- Job: an adjustable end stop for a rack piston in a pneumatic swivel drive.
- It passes through an end cap 11 thick, threaded M10 x 1. Outside the cap come a sealing washer, 1.5 thick, and a lock nut, 9 high.
- The rack's flat end, in a 21 mm bore, must stop 4.4 inside the cap's inner face. The screw meets it 1.5 off centre.
- Load: both pistons push on one stop, 485 N at 0.7 MPa, at every swing.
- 1 mm of rack is 6.4 degrees of swing. The user sets it from outside with a hexagon key, while the drive stands assembled.
- Two per drive, 600 a year; coolant mist.

Repeated blows on one end and a thread along the rest make this a turned C45 part, with the tip hardened and the whole nickel-plated against coolant.

- The tip is 8 across and 3 long, below the thread's core, so a burr raised by striking can't jam the thread. At 485 N on the 43 mm² of its chamfered face it sees about 11 MPa.
- A short cone leads from the tip into the M10 x 1 thread and helps it enter the cap. The washer and nut go on over the outer end, which has a 0.6 chamfer for them.
- Stop depth, cap, washer and nut take 4.4 + 11 + 1.5 + 9 = 25.9. At 43 long, 17 stands outside the nut, so the screw can be turned further in without losing the nut's hold.
- A 5 mm hexagon socket, 5 deep, in the outer end lets the key hold the screw while the nut is tightened.

The model, in CadQuery:

```python
"""Stop screw. Its tip is at z = 0."""

import math

import cadquery as cq

EDGE = 0.3
STOP_M = 10
STOP_L = 43
STOP_KEY = 5
STOP_SOCKET = 5
STOP_TIP_D = 8
STOP_TIP_L = 3

r, tip = STOP_M / 2, STOP_TIP_D / 2
top = cq.Workplane("XY", origin=(0, 0, STOP_L))
screw = (
    cq.Workplane("XZ")
    .polyline([(0, 0), (tip - EDGE, 0), (tip, EDGE), (tip, STOP_TIP_L), (r, STOP_TIP_L + r - tip), (r, STOP_L - 2 * EDGE), (r - 2 * EDGE, STOP_L), (0, STOP_L)])
    .close()
    .revolve(360, (0, 0, 0), (0, 1, 0))
    .cut(top.circle(STOP_KEY / 2).extrude(-(STOP_SOCKET + 1)))
    .cut(top.polygon(6, STOP_KEY / math.cos(math.pi / 6)).extrude(-STOP_SOCKET))
)

result = screw
```
